Behind this door sits a 7 kg battery that is changed by hand; shut, the door must keep it in against about 70 N. The door fills an opening 187 mm wide and 143.6 mm high in a 2.66 mm steel panel, and should lie flush with it. The datum is the middle of the opening's lower edge. Two hinges take M4 screws at ±58 and ±82 mm, 12.4 mm up. Two lever latches pivot at ±64 mm, 119.8 mm up. Their 16 mm wide levers are put in through the door, from 25 mm below the pivot to 7 mm above. Each latch has M3 screws 34 mm below its pivot, 11 mm to either side, and one 73 mm below. Behind the opening, level with the panel's back, ends a channel 183.6 mm wide inside. Splashes occur; 200 a year.

To lie flush with the panel, the door uses the same 2.66 mm sheet, in DC01, laser-cut flat and powder-coated. That thickness is stiff enough against 70 N across 142 mm to need no folded rim, which would also foul the channel behind.

It measures 185.4 × 142 mm and leaves 0.8 mm all round for paint and hinge play. It is wider than the channel's inside by 0.9 mm a side, so it closes against the channel's end and needs no separate stop. The gap isn't sealed, so some water will pass.

Each latch gets a slot of 18 × 34 mm, 1 mm wider than the lever on each side, and three 3.4 mm holes. The hinges get four 4.5 mm holes. All are cut in the same pass as the outline, so hinges and latches line up without drilling.

The part in FreeCAD (millimetres):

```python
"""Door.

The middle of the opening's lower edge is at x = 0, z = 152.2; the door's back lies at y = 453, and its outer face looks to +y.
"""

import FreeCAD as App
import Part
from FreeCAD import Vector

PANEL_T = 2.66
CLEAR = {3: 3.4, 4: 4.5, 5: 5.5, 6: 6.6, 8: 9}
BACK = 453
PANEL_Y = BACK + PANEL_T
DOOR_X = 92.7
DOOR_Z = (153, 295)
DOOR_GAP = 0.8
HINGE_X = 70
HINGE_SCREW = (12, 12)
HINGE_Z = DOOR_Z[0] - DOOR_GAP / 2
LATCH_X = 64
LATCH_Z = 272
LATCH_SCREWS = [(11, -34), (-11, -34), (0, -73)]


def plus(a, b):
    return tuple(p + q for p, q in zip(a, b))


def plate(x0, x1, z0, z1, r, y0, y1):
    """A plate from y0 to y1, its four corners in x and z rounded by r."""
    box = Part.makeBox(x1 - x0, y1 - y0, z1 - z0, Vector(x0, y0, z0))
    corners = [e for e in box.Edges if abs(e.Vertexes[0].Y - e.Vertexes[1].Y) > 1e-6]
    return box.makeFillet(r, corners)


def holes(y, points, d, depth):
    """Cutters for round holes at points in x and z, to depth on both sides of y."""
    return [Part.makeCylinder(d / 2, 2 * depth, Vector(x, y - depth, z), Vector(0, 1, 0)) for x, z in points]


def hinge_screws(way):
    return [(s * HINGE_X + t * HINGE_SCREW[0], HINGE_Z + way * HINGE_SCREW[1]) for s in (1, -1) for t in (1, -1)]


door = plate(-DOOR_X, DOOR_X, *DOOR_Z, 1, BACK, PANEL_Y)
cutters = holes(BACK, hinge_screws(1), CLEAR[4], 3)
for x in (LATCH_X, -LATCH_X):
    cutters.append(plate(x - 9, x + 9, LATCH_Z - 26, LATCH_Z + 8, 1, BACK - 3, BACK + 3))
    cutters += holes(BACK, [plus((x, LATCH_Z), q) for q in LATCH_SCREWS], CLEAR[3], 3)

result = door.cut(cutters)
Part.show(result)
```
